This is the cockpit bubble on the deck of a model submarine. It is there for looks, carries no load but handling, and has pool water on both sides.

It is glued into a well in the removable deck. Stations count from the boat's nose. The well's half width, less 0.15 mm of play, is 3 mm at station 67, 6.5 at 70, 10.5 at 76, 14 at 88, 15 at 104, 13.5 at 120 and 9 at 133. It is 2 mm deep below the deck's edge, with a ledge about 1.4 mm wide round an open middle. At those seven stations the deck's edge lies 15.4, 15.0, 13.9, 12.8, 14.5, 18.6 and 23.0 mm above the thrust line at the well's sides; across the well's back end, at station 133, the deck arches up to 24.5 mm on the centre line.

Air must not stay trapped under the bubble. At station 133 the deck has a notch 6 mm wide, up to 23.5 mm above the thrust line, and yours must match it. Stay below 30 mm above that line. We build ten a year.

A glossy painted bubble shows every step of its surface, so I print it in resin, which comes out smoother than sintered nylon. Ten a year need no mould.

It is an open shell with a 1 mm wall, which lands on the well's ledge. A skirt reaches 2 mm below the deck's edge. It centres the canopy and gives the glue a face all round.

The arch rises from the front and is widest, 30 mm, at station 104. Its top stays level at about 26 mm over the thrust line toward the back. The highest air therefore collects near the rear, where a notch 6 mm wide through the skirt lets it out under the deck. Some air can still stay above the notch's 23.5 mm, so the boat has to be tipped when it is flooded.

The part in CadQuery (millimetres):

```python
"""Canopy."""

from math import cos, hypot, pi, sin
import cadquery as cq

HULL = [(0, 1, -1, 1), (3, 3, -3, 2.5), (10, 5.5, -6, 5), (20, 8.5, -9, 7.5), (40, 12.5, -12, 11.5), (70, 16, -14, 16), (120, 19.5, -14.5, 23),
        (175, 22.5, -14.5, 28.5), (205, 23.5, -14.5, 29.5), (250, 25, -17.5, 31), (290, 26, -22, 32), (335, 26, -23.5, 32.5), (380, 24, -23, 31),
        (425, 20.5, -20, 28), (440, 19, -18.5, 26), (455, 17, -16.5, 21.5), (475, 13, -12.5, 14), (494, 8.5, -8.5, 8.5)]
FULLNESS = 2.2
WALL = 1  # the canopy's thickness
CANOPY = [(67, 3, 16), (70, 6.5, 17.5), (76, 10.5, 20), (88, 14, 23.5), (104, 15, 25.5), (120, 13.5, 26), (133, 9, 25.5)]  # station, half width, top
CANOPY_SKIRT, CANOPY_NOTCH = 2, (8, 6, 23.5)  # the notch lets its air out under the deck: length, width, top


def faired(rows, x):
    """The row at x, on curves that pass through the given rows and never overshoot them."""
    k = min(max(sum(row[0] <= x for row in rows) - 1, 0), len(rows) - 2)
    step = rows[k + 1][0] - rows[k][0]
    t = (x - rows[k][0]) / step

    def slope(i, c):
        p, q = ((rows[j + 1][c] - rows[j][c]) / (rows[j + 1][0] - rows[j][0]) for j in (max(i - 1, 0), min(i, len(rows) - 2)))
        return 2 * p * q / (p + q) if p * q > 0 else 0

    return [(1 + 2 * t) * (1 - t) ** 2 * rows[k][c] + t * (1 - t) ** 2 * step * slope(k, c) + t * t * (3 - 2 * t) * rows[k + 1][c] + t * t * (t - 1) * step * slope(k + 1, c)
            for c in range(1, len(rows[0]))]


def station(x, inset=0, rows=HULL):
    """Half beam, keel and back at x, so far under the skin."""
    here, ahead, behind = faired(rows, x), faired(rows, x - 0.5), faired(rows, x + 0.5)
    return [v + way * inset * hypot(1, b - a) for v, a, b, way in zip(here, ahead, behind, (-1, 1, -1))]


def back_at(x, y):
    """Height of the hull's back, y off the centre line."""
    beam, keel, back = station(x)
    return (keel + back) / 2 + (back - keel) / 2 * (1 - (y / beam) ** FULLNESS) ** (1 / FULLNESS)


def spaced(start, end, count):
    return [start + (end - start) * k / count for k in range(count + 1)]


def blister(grow, skirt):
    """The canopy's body: an arch on the hull's back, with a skirt that reaches below the sill."""
    start, end = CANOPY[0][0], CANOPY[-1][0]
    sections = []
    for t in spaced(0, 1, 10):
        x = start + (end - start) * t ** 1.4
        half, top = faired(CANOPY, x)
        sill = back_at(x, half)
        half, rise = half + grow, max(top - sill + grow, 0.3)
        section = (
            cq.Workplane("YZ", origin=(x + grow * (2 * t ** 1.4 - 1), 0, 0))
            .spline([(half * cos(a), sill + rise * sin(a)) for a in spaced(0, pi, 8)], parameters=list(range(9)))
            .lineTo(-half, sill - skirt)
            .lineTo(half, sill - skirt)
            .close()
        )
        sections.append(section.val())
    return cq.Workplane(obj=cq.Solid.makeLoft(sections))


notch = (
    cq.Workplane("XY", origin=(CANOPY[-1][0], 0, CANOPY_NOTCH[2] - 6))
    .box(*CANOPY_NOTCH[:2], 6, centered=(True, True, False))
)

canopy = (
    blister(0, CANOPY_SKIRT)
    .cut(blister(-WALL, CANOPY_SKIRT + 2.5))
    .cut(notch)
)

result = canopy
```
